- Sits between the two bearings on which a robot's upper body turns.
- Both are 6810 (50 × 65 × 7), pressed onto a vertical hollow shaft of 50.01 mm. Measured down from the upper bearing's top face, they end at 0 and 30 mm.
- Their inner rings' side faces reach from the shaft to about 55 mm diameter; outside that the rings stand still.
- A shoulder on the shaft rests on the upper inner ring. Only the lower outer ring stands on a ledge of the housing, so the upper body's weight has to get down to it.
- That weight, with a tug at one hand, is 300 N. Pressing the bearings on adds more for a moment.
- Greased and covered. One per robot, 1,000 a year.

The load path sets the job: shaft shoulder, upper inner ring, this part, lower inner ring, then through the balls to the housing. It must touch inner rings only.

The length follows from the bearings, 30 − 2 × 7 = 16 mm. The wall is my choice. At 1.7 mm the outside is 53.6 mm, safely inside the 55 mm where the standing ring begins. The bore is 50.2 mm, so it slips over the shaft while the rings are tight.

Both inner edges have a 0.3 mm chamfer, which leaves about 229 mm² of end face. 300 N on that is 1.3 MPa, and even a 2 kN pressing force stays under 9 MPa. Aluminium 6061-T6 is ample, and steel would add only mass.

It is turned from tube in two set-ups. What counts is that the end faces are parallel, since they line up the two rings.

The model, in build123d:

```python
"""Waist spacer. Its zero is the middle of its upper end face, 7 mm below the upper bearing's top face, and z points down."""

import math
from build123d import *

LARGE_BEARING = (50, 65, 7)
WAIST_SPAN = 30


def outline(corners, z=0, grow=0):
    """A closed wire through corners (x, y) or (x, y, radius), moved outward by grow."""
    points = [Vector(c[0], c[1], z) for c in corners]
    hand = math.copysign(1, sum(a.cross(b).Z for a, b in zip(points, points[1:] + points[:1])))
    stations = []
    for k, p in enumerate(points):
        a, b = (p - points[k - 1]).normalized(), (points[(k + 1) % len(points)] - p).normalized()
        turn = math.atan2(a.cross(b).Z, a.dot(b))
        p = p + Vector(a.Y + b.Y, -a.X - b.X) * (hand * grow / (1 + a.dot(b)))
        r = corners[k][2] + grow * hand * math.copysign(1, turn) if len(corners[k]) > 2 and corners[k][2] else 0
        reach = r * math.tan(abs(turn) / 2)
        stations.append((p - a * reach, p + (b - a).normalized() * r * (1 / math.cos(turn / 2) - 1), p + b * reach) if r else (p, p, p))
    edges = []
    for (start, middle, end), following in zip(stations, stations[1:] + stations[:1]):
        if (end - start).length > 1e-6:
            edges.append(Edge.make_three_point_arc(start, middle, end))
        if (following[0] - end).length > 1e-6:
            edges.append(Edge.make_line(end, following[0]))
    return Wire(edges)


def radial(corners):
    """The half section (radius, z) of a round piece."""
    return Plane.XZ * Face(outline(corners))


def broken(profile):
    """A turned profile, in which a third number at a corner is its chamfer."""
    out = []
    for k, (r, z, *size) in enumerate(profile):
        for other in (profile[k - 1], profile[(k + 1) % len(profile)]) if size else ():
            step = size[0] / math.dist((r, z), other[:2])
            out.append((round(r + (other[0] - r) * step, 3), round(z + (other[1] - z) * step, 3)))
        out += [] if size else [(r, z)]
    return out


def spacer_profile(bearing, span):
    """It lies between the inner rings."""
    r, length = bearing[0] / 2 + 0.1, span - 2 * bearing[2]
    return broken([(r, 0, 0.3), (r + 1.7, 0), (r + 1.7, length), (r, length, 0.3)])


bearing = LARGE_BEARING
span = WAIST_SPAN

with BuildPart() as p:
    revolve(radial(spacer_profile(bearing, span)), Axis.Z)

result = p.part
```
